This is the floor of the housing of a bench-top water bath. It joins the housing walls and carries everything on four feet. x runs right from mid-width, y back from the front wall's inner face.

- Walls: inner faces at x = ±232.5, y = 0 and y = 381; front corners have a 20.5 mm inner radius. The base is joined to them all round.
- Feet: M6 screws from below at x = ±184, y = 37.5 and 343.5.
- Load: 39 kg filled, about 95 N a foot.
- A hand must reach the drain hose joint, at x = -110 and y = 85.5 to 103.5, from below, through an opening that can be closed.
- Leaks fall between x = 71.5 and 85, around y = 167.5, and must run out.
- A partition stands on the base from x = 85 to 98.5.
- The electrical bay to its right needs at least 12 cm² of air inlet, too narrow for a finger.
- 1,000 a year.

The base has to close the housing, stiffen it and give the walls something to be welded to. One laser-cut sheet of 1.5 mm mild steel does this, with a 10 mm flange folded up on each side. The flanges' outer faces lie on the wall faces. Only 7 mm of their height is flat, and spot welds in 1.5 mm sheet want an overlap of about 16 mm, so short TIG welds from below join the bends to the walls' lower edges, which end level with the floor's underside. The flanges stop short of the corners, so no corner has to be folded, and the front corners of the floor are rounded to follow the walls.

Thin sheet can't hold an M6 thread, so the four foot holes are 8.7 mm for clinch nuts. A 110 x 100 mm opening around the hose joint admits a hand, with two screw holes for its cover.

A 60 x 6 mm slot at x = 76 lies in the leak gap, clear of the partition's foot. Ten slots of 40 x 4 mm give the electrical bay about 16 cm² of inlet and keep fingers out.

The part in CadQuery (millimetres):

```python
"""Base. y counts from the front edge of the deck on top of the housing, 4.5 mm ahead of the front wall's inner face; z counts from the bench."""

import cadquery as cq

T = 1.5
W, D, INSET = 474, 390, 3  # deck; the housing stands INSET inside it
BASE_Z = 16
CAP = 25
SIDE = W / 2 - INSET
PILOT = 2.3
FEET = [(x, y) for x in (-184, 184) for y in (42, D - 42)]
VENT, VENTS = (40, 4), [(185, 95 + 10 * k) for k in range(10)]  # air enters through the base and leaves by the louvres
HATCH_AT, HATCH_L, HATCH_W = (-80, 85), 110, 100  # hand hole under the drain
HATCH_SCREWS = [(s * (HATCH_L / 2 + 6), 0) for s in (-1, 1)]
TANK_X = -54
TANK_Y = 172
TANK_W = 248
WALL_X = TANK_X + TANK_W / 2


def folded(width, length, height, t=T):
    """Sheet bent up along both sides, width over the outside, length along y."""
    outer = (
        cq.Workplane("XY")
        .box(width, length, height, centered=(True, True, False))
        .edges("|Y and <Z")
        .fillet(2 * t)
    )
    inner = (
        cq.Workplane("XY", origin=(0, 0, t))
        .box(width - 2 * t, length, height - t, centered=(True, True, False))
        .edges("|Y and <Z")
        .fillet(t)
    )
    return outer.cut(inner)


x, y, top = SIDE - 1.5 * T, D / 2 - INSET - 1.5 * T, BASE_Z + 10
middle = (0, D / 2, BASE_Z)

floor = (
    cq.Workplane("XY", origin=middle)
    .rect(2 * x - 3 * T, 2 * y - 3 * T)
    .extrude(T)
    .edges("|Z and <Y")
    .fillet(CAP - INSET - 3 * T)
)
sides = folded(2 * x + T, 330, top - BASE_Z).translate(middle)
ends = folded(2 * y + T, 340, top - BASE_Z).rotate((0, 0, 0), (0, 0, 1), 90).translate(middle)

hatch = (
    cq.Workplane("XY", origin=(*HATCH_AT, BASE_Z))
    .rect(HATCH_L, HATCH_W)
    .extrude(T)
    .edges("|Z")
    .fillet(10)
)
hatch_screws = (
    cq.Workplane("XY", origin=(*HATCH_AT, BASE_Z))
    .pushPoints(HATCH_SCREWS)
    .circle(PILOT / 2)
    .extrude(T)
)
feet = cq.Workplane("XY", origin=(0, 0, BASE_Z)).pushPoints(FEET).circle(8.7 / 2).extrude(T)
vents = cq.Workplane("XY", origin=(0, 0, BASE_Z)).pushPoints(VENTS).slot2D(*VENT).extrude(T)
# lets a leak out
leak = cq.Workplane("XY", origin=(WALL_X + 6, TANK_Y, BASE_Z)).slot2D(60, 6, 90).extrude(T)

base = (
    floor.union(sides)
    .union(ends)
    .cut(feet)
    .cut(hatch)
    .cut(hatch_screws)
    .cut(vents)
    .cut(leak)
)

result = base
```
